In a robot hand, the servo that swings the thumb across the palm hangs beside the wrist. This part carries it. One is needed a year, for indoor use. Positions are (x, y) from the hand's vertical base axis.

- It lies on a metal bracket that ends at x = 12. The bracket has M3 threads at (-4, -14) and (-4, 0), and 3 mm dowels at (-16, -6) and (8, -6) that stand 2 mm proud. Their distance may be 0.5 mm out.
- The servo's shaft points down at (34, -9). Its case fills x = 17 to 40 and is 12 mm wide. Its lugs rest on this part, with M2 screws at x = 14.5 and 42.5.
- The shaft must stand within 0.2 mm of its place, because its lower end runs in a fixed bearing.
- Room: x up to 46, y from -20 to 8.
- Load: 1.8 N down at the shaft, and 9 N sideways 5.5 mm below the bracket's top.

A flat plate does this job: 2 mm 6061-T6, laser-cut, with the holes that matter finished afterwards.

Position comes from the dowels, so the M3 holes are a loose 3.4 mm. The dowel beside the servo stands in a reamed 3.02 mm hole. The far one stands in a slot 3.05 mm wide with 1 mm of travel along the dowels' line. It stops the plate from turning and accepts the error in their distance.

The window leaves 0.2 mm round the servo's case. The lug holes are tapped M2 in the plate itself, so no nuts are needed underneath.

The weakest section is beside the window, where 13.6 mm of width is left. The two loads make about 0.09 N m there, and 0.09 N m / 9.1 mm³ is 10 MPa, far below the alloy's yield.

CAD program (OpenSCAD, mm):

```openscad
// Thumb shelf.

$fn = 96;

M2 = 2;
M3_CLEAR = 3.4;
SERVO_W = 12;
SERVO_NEAR = 6;
SERVO_FAR = 17;
LUG_HOLES = [8.5, -19.5];
SERVO_GAP = 0.4;
SHEET = 2;
PAD_T = 1;
BASE_T = 18;
BASE_TOP = PAD_T + BASE_T;
WRIST_H = 19.5;
SHELF_SCREWS = [[-4, -14], [-4, 0]];
SHELF_LEFT = -21;
SHELF_FRONT = -18.5;
SHELF_DOWELS = [[-16, -6], [8, -6]];
DOWEL_SLIP = 3.02;
SLOT_DOWEL = SHELF_DOWELS[0];
HOLE_DOWEL = SHELF_DOWELS[1];
DOWEL_SLOT_W = 3.05;
DOWEL_SLOT_TRAVEL = 1;  // along the line of the dowels, so that their distance may scatter
WRIST_TOP = BASE_TOP + WRIST_H;
SIDE_WALL = 5;
PALM_RIGHT = 51;
FRAME_Y = 8;
FRAME_PLAY = 0.5;
OPPOSITION_AT = [34, -9];

module discs(d, points) {
    for (p = points)
        translate(p) circle(d = d);
}

module oblong(u0, u1, v0, v1, radius) {
    offset(r = radius) offset(delta = -radius)
        translate([u0, v0]) square([u1 - u0, v1 - v0]);
}

module dowel_slot() {
    translate(SLOT_DOWEL)
        hull()
            for (side = [-1, 1])
                translate([side * DOWEL_SLOT_TRAVEL / 2, 0]) circle(d = DOWEL_SLOT_W);
}

// Lies on the wrist bracket: one dowel places it by a reamed hole, the other clocks it by a slot. The opposition servo hangs in its window
x = OPPOSITION_AT[0];
y = OPPOSITION_AT[1];
gap = SERVO_GAP / 2;

translate([0, 0, WRIST_TOP])
    linear_extrude(height = SHEET)
        difference() {
            oblong(SHELF_LEFT, PALM_RIGHT - SIDE_WALL - FRAME_PLAY, SHELF_FRONT, FRAME_Y - FRAME_PLAY, 3);
            oblong(x - SERVO_FAR - gap, x + SERVO_NEAR + gap, y - SERVO_W / 2 - gap, y + SERVO_W / 2 + gap, 0.5);
            discs(M2, [for (h = LUG_HOLES) [x + h, y]]);
            discs(M3_CLEAR, SHELF_SCREWS);
            discs(DOWEL_SLIP, [HOLE_DOWEL]);
            dowel_slot();
        }
```
